Last piece of a robot arm: tools bolt to its front, and it covers the tool electronics. Depths run back from the tool face; angles are about the tool axis.

- Front: ISO 9409-1-50-4-M6, threads from 45°, 6 mm pin at −90°.
- Rear: a ring with a floor at 39 mm depth, a 69 mm centring recess 1.5 mm deep, and eight M3 threads on a 62 mm circle from 22.5°.
- A clear light ring, 69.3 mm inside and 75 mm outside, is clamped with its seals between 32 and 37.5 mm depth. Eight lamps inside, every 45° from 0°, must shine through it.
- A 52 mm circuit board and its wires fill the space from 39 to 19 mm depth.
- Two buttons at ±90° and a socket at 180°, all M12 with 14 mm heads, sit at 22 mm depth. The buttons' heads, 1.5 mm high, should be flush.
- Peak load 28 N m in any direction. IP54. Yearly: 2,000.

Nearly every surface is round about one axis, so this is a turned piece in 6061-T6, with windows and holes milled afterwards, then anodised.

The body is 75 mm across, flush with the light ring. Behind it a 68.96 mm nose passes through that ring and centres in the rear recess. Eight windows, 8 mm wide, let the lamps shine out. A 54 mm cavity, 25 mm deep, clears the board and leaves 7.5 mm of metal under the 31.5 mm tool recess.

Eight M3 screws enter from the tool face, because the light ring closes the side. At peak load a twist puts 28 / 0.031 / 8 = 113 N of shear on each, and a tilt pulls the worst-placed one with twice that, 226 N. An M3 clamps with about 2 kN, so they hold. Their 6 mm counterbores nick the 63 mm pilot in eight places. About three quarters of its edge remains to centre a tool.

The wall is 9 mm thick at the three M12 threads, behind 15 mm spot faces 1.5 mm deep that sink the buttons' heads flush.

CAD program (CadQuery, mm):

```python
"""Tool flange. z points out of the tool face, which lies at z = 100, so a depth is 100 - z."""

import cadquery as cq

TOOL_FACE = 100
PILOT_PLAY = 0.04
LEAD = 0.5
PITCH = {2: 0.4, 2.5: 0.45, 3: 0.5, 4: 0.7, 5: 0.8, 6: 1, 8: 1.25, 12: 1, 20: 1.5}  # M12 and M20 are fine threads
CLEAR = {2: 2.2, 2.5: 2.8, 3: 3.4, 4: 4.5, 5: 5.5, 6: 6.6, 8: 9}
HEAD = {2: 3.8, 2.5: 4.5, 3: 5.5, 4: 7, 5: 8.5, 6: 10, 8: 13}  # ISO 4762
HEAD_ROOM = 0.5
TOOL_D = 75
LIGHT = (62.5, 68)
TOOL_STEP = 93.5
BUTTON_Z = 78
BUTTON_FACE = 36
TOOL_FLOOR = 61
TOOL_NOSE = 69
TOOL_ROOM = 54
TOOL_ROOF = 86
WINDOW = 8
TOOL_SCREW_R = 31
TOOL_SCREW_SEAT = 86
ISO_PILOT, ISO_RECESS, ISO_DEPTH, ISO_R = 63, 31.5, 6.5, 25  # ISO 9409-1-50-4-M6


def tool_flange_profile():
    """(r, z) corners of the half section."""
    nose, pilot, recess = (TOOL_NOSE - PILOT_PLAY) / 2, (ISO_PILOT - PILOT_PLAY) / 2, TOOL_FACE - ISO_DEPTH
    return [
        (0, TOOL_ROOF),
        (TOOL_ROOM / 2, TOOL_ROOF),
        (TOOL_ROOM / 2, TOOL_FLOOR),
        (nose - LEAD, TOOL_FLOOR),
        (nose, TOOL_FLOOR + LEAD),
        (nose, LIGHT[1]),
        (TOOL_D / 2, LIGHT[1]),
        (TOOL_D / 2, TOOL_STEP - LEAD),
        (TOOL_D / 2 - LEAD, TOOL_STEP),
        (pilot, TOOL_STEP),
        (pilot, TOOL_FACE - LEAD),
        (pilot - LEAD, TOOL_FACE),
        (ISO_RECESS / 2 + LEAD, TOOL_FACE),
        (ISO_RECESS / 2, TOOL_FACE - LEAD),
        (ISO_RECESS / 2, recess),
        (0, recess),
    ]


part = cq.Workplane("XZ").polyline(tool_flange_profile()).close().revolve(360, (0, 0, 0), (0, 1, 0))

# a window for each lamp
part = (
    part.copyWorkplane(cq.Workplane("XY", origin=(0, 0, TOOL_FLOOR)))
    .polarArray(TOOL_SCREW_R, 0, 360, 8)
    .rect(12, WINDOW)
    .cutBlind(LIGHT[1] - TOOL_FLOOR - 1)
)

# tool screws, then the M6 threads and the reamed pin hole of the ISO pattern
part = (
    part.copyWorkplane(cq.Workplane("XY", origin=(0, 0, TOOL_FACE)))
    .polarArray(TOOL_SCREW_R, 22.5, 360, 8)
    .cboreHole(CLEAR[3], HEAD[3] + HEAD_ROOM, TOOL_FACE - TOOL_SCREW_SEAT)
    .polarArray(ISO_R, 45, 360, 4)
    .cboreHole(6 - PITCH[6], 6, 9.6, 9.6 + 2 * PITCH[6])
    .pushPoints([(0, -ISO_R)])
    .cboreHole(6 - 0.2, 6, 6.5, 6.5 + 0.6)
)

# the two teaching buttons and the tool socket
for x, y in [(0, -1), (0, 1), (-1, 0)]:
    r = TOOL_D / 2 + 1
    side = cq.Plane(origin=(r * x, r * y, BUTTON_Z), xDir=(0, 0, 1), normal=(x, y, 0))
    part = part.copyWorkplane(cq.Workplane(side)).pushPoints([(0, 0)]).cboreHole(12, 15, r - BUTTON_FACE, r)

result = part
```
